Between a robot's shoulder reducer and its inner arm sits a hub that passes on up to 395 N m of torque and 535 N m of tilt, and also closes the reducer's grease room. With z = 0 on the reducer's output face, that face has an 86 mm bore 3.5 mm deep, an O-ring out to 93 mm diameter and sixteen M6 threads on a 100 mm circle, the first at 0°; a fixed plate surrounds the hub with a 120 mm bore. The arm's underside lies at z = 14 and has an 80 mm pilot bore whose floor is at z = 17, with eight M10 screws coming down through it on a 55 mm circle, the first at 22.5°. The yearly need is 1,500.

Eight M10 threads in a short hub carry the whole arm, so I choose C45 steel, turned in two chuckings, drilled, tapped and blackened. The tilt pulls hardest on one M10 with 2 × 535 / (8 × 0.0275) = 4.9 kN, which steel threads hold easily.

The hub is a solid disc, because it must keep the grease in. The M10 threads run right through, so their screws need threadlocker as a seal.

A 3 mm spigot centres it in the reducer, and an 80 mm pilot centres the arm. Both are 0.04 mm under their bores.

The 116 mm rim leaves 2 mm to the fixed plate all round. It is 7 mm thick: M6 cap heads, 6 mm high, then end at z = 13, 1 mm below the arm. The flat underside covers the O-ring inside the ring of screws.

The model, in build123d:

```python
"""Shoulder hub. Closes the grease room and carries arm 1; it bears on the circular spline at z = 0."""

import math
from build123d import *

CLEAR = {3: 3.4, 4: 4.5, 5: 5.5, 6: 6.6, 8: 9, 10: 11}
FIT, LEAD_IN = 0.04, 0.5  # off the diameters of spigot and pilot; chamfer at their ends
SPIGOT_H = 3
GEAR_OUT = 27
OUTPUT_D = 80
OUTPUT_CIRCLE = 55
OUTPUT_SCREWS = 8
HAT_SPLINE = (-4, 10)
HUB_RIM = 116
HUB_CIRCLE = 100
HUB_SCREWS = 16
HUB_SPIGOT = 86
HUB_FLANGE = 7


def polar(r, angle):
    return r * math.cos(math.radians(angle)), r * math.sin(math.radians(angle))


def bolt_circle(count, d, start=0):
    return [polar(d / 2, start + 360 * k / count) for k in range(count)]


def corner_arc(before, corner, after, r):
    """Start, middle and end of the arc that rounds a corner."""
    u, v = (before - corner).normalized(), (after - corner).normalized()
    half = math.radians(u.get_angle(v)) / 2
    return corner + u * (r / math.tan(half)), corner + (u + v).normalized() * (r / math.sin(half) - r), corner + v * (r / math.tan(half))


def outline(points):
    """A face through corners (x, y) or (x, y, radius)."""
    spots = [Vector(p[0], p[1]) for p in points]
    turns = [corner_arc(spots[k - 1], spots[k], spots[(k + 1) % len(spots)], p[2]) if len(p) > 2 and p[2] else (spots[k],) for k, p in enumerate(points)]
    edges = []
    for turn, following in zip(turns, turns[1:] + turns[:1]):
        if len(turn) == 3:
            edges.append(Edge.make_three_point_arc(*turn))
        if (turn[-1] - following[0]).length > 1e-6:
            edges.append(Edge.make_line(turn[-1], following[0]))
    return Face(Wire(edges))


def turned(profile, at=((0, 0),), on=Plane.XY, mode=Mode.ADD):
    """Revolves a profile of (radius, z) about upright axes."""
    solid = Solid.revolve(Plane.XZ.location * outline(profile), 360, Axis.Z)
    add([on.location * Pos(x, y) * solid for x, y in at], mode=mode)


def rod(d, z0, z1, at=((0, 0),), on=Plane.XY, mode=Mode.ADD):
    with Locations(*[on.location * Pos(x, y, (z0 + z1) / 2) for x, y in at]):
        Cylinder(d / 2, abs(z1 - z0), mode=mode)


def hole(d, z0, z1, at=((0, 0),), on=Plane.XY):
    rod(d, z0, z1, at, on, Mode.SUBTRACT)


HUB_HOLES = bolt_circle(HUB_SCREWS, HUB_CIRCLE)
OUTPUT_HOLES = bolt_circle(OUTPUT_SCREWS, OUTPUT_CIRCLE, 22.5)
HUB_TOP = GEAR_OUT - HAT_SPLINE[1]

spigot, pilot = (HUB_SPIGOT - FIT) / 2, (OUTPUT_D - FIT) / 2
with BuildPart() as hub:
    turned([(0, -SPIGOT_H), (spigot - LEAD_IN, -SPIGOT_H), (spigot, LEAD_IN - SPIGOT_H), (spigot, 0), (HUB_RIM / 2, 0), (HUB_RIM / 2, HUB_FLANGE), (pilot, HUB_FLANGE),
            (pilot, HUB_TOP - LEAD_IN), (pilot - LEAD_IN, HUB_TOP), (0, HUB_TOP)])
    hole(CLEAR[6], 0, HUB_FLANGE, HUB_HOLES)  # size 32 hat unit: sixteen M6 on 100
    hole(10, -SPIGOT_H, HUB_TOP, OUTPUT_HOLES)

result = hub.part
```
